- Job: hold the outer ring of a worm's thrust bearing in its gearbox case, with no axial play.
- Datum: the bearing's outer face, z = 0, with z pointing out of the case.
- Bearing: 32 mm outside diameter, in a 32 mm bore.
- Case: internal thread M33 × 1 from z = 2.5 to 16.5. A motor's pilot begins at z = 17.
- Through the middle runs the worm's 15 mm shaft, with a 20.5 mm circlip from z = 0 to 1. Both rotate and must not touch.
- Load: up to 4 kN along the axis, in either direction on the bearing.
- Surroundings: greased, closed in by the motor.
- It is tightened from the motor's side, before the motor goes on.
- 100 a year.

The ring has to reach past the end of the case thread before it can press on the bearing. So it starts with a plain nose, 31 mm in diameter and 4 mm long, followed by 8 mm of M33 × 1 thread. At 12 mm overall it stops 5 mm short of the motor's pilot.

Over 8 mm of thread, 4 kN gives roughly 4,000/(π × 32 × 8 × 0.5) = 10 MPa in shear, so strength doesn't set the length. But nothing in the ring's shape locks it, and a load that reverses can work it loose and let the bearing move. So both threads are degreased, and the ring is set with medium thread lock of a grade that cures on stainless steel, kept off the bearing.

A hexagon, 22 mm across flats, goes right through. It takes the tightening key and leaves 0.75 mm round the circlip, so no separate bore or spanner holes are needed. The worm's shaft is already in the way of a solid key, so the key is a 22 mm hexagon bored 16 mm, which goes in no more than 10 mm and so stays off the circlip. The ring is turned, threaded and drilled from 303 bar, parted off and faced, and the open hexagon is then broached.

CAD program (FreeCAD, mm):

```python
"""Worm ring."""

import math

import FreeCAD as App
import Part
from FreeCAD import Vector

thrust_d = 32
worm_ring_m = 33
worm_ring_l = 12
worm_ring_hex = 22


def stepped(edge=0.5):
    """The half section of the turned piece, with a chamfer at each end and on the shoulder."""
    r1, r2 = (thrust_d - 1) / 2, worm_ring_m / 2
    points = [
        (0, 0),
        (r1 - edge, 0),
        (r1, edge),
        (r1, 4),
        (r2 - edge, 4),
        (r2, 4 + edge),
        (r2, worm_ring_l - edge),
        (r2 - edge, worm_ring_l),
        (0, worm_ring_l),
    ]
    return Part.Face(Part.makePolygon([Vector(x, 0, z) for x, z in points + points[:1]]))


def make_worm_ring():
    """Screws into the case, set with medium thread lock, and clamps the thrust bearing's outer ring."""
    ring = stepped().revolve(Vector(0, 0, 0), Vector(0, 0, 1), 360)
    corner_r = worm_ring_hex / 2 / math.cos(math.radians(30))
    angles = [math.radians(30 + 60 * k) for k in range(6)]
    corners = [Vector(corner_r * math.cos(a), corner_r * math.sin(a), 0) for a in angles]
    hexagon = Part.Face(Part.makePolygon(corners + corners[:1]))
    return ring.cut(hexagon.extrude(Vector(0, 0, worm_ring_l)))


result = make_worm_ring()
Part.show(result)
```
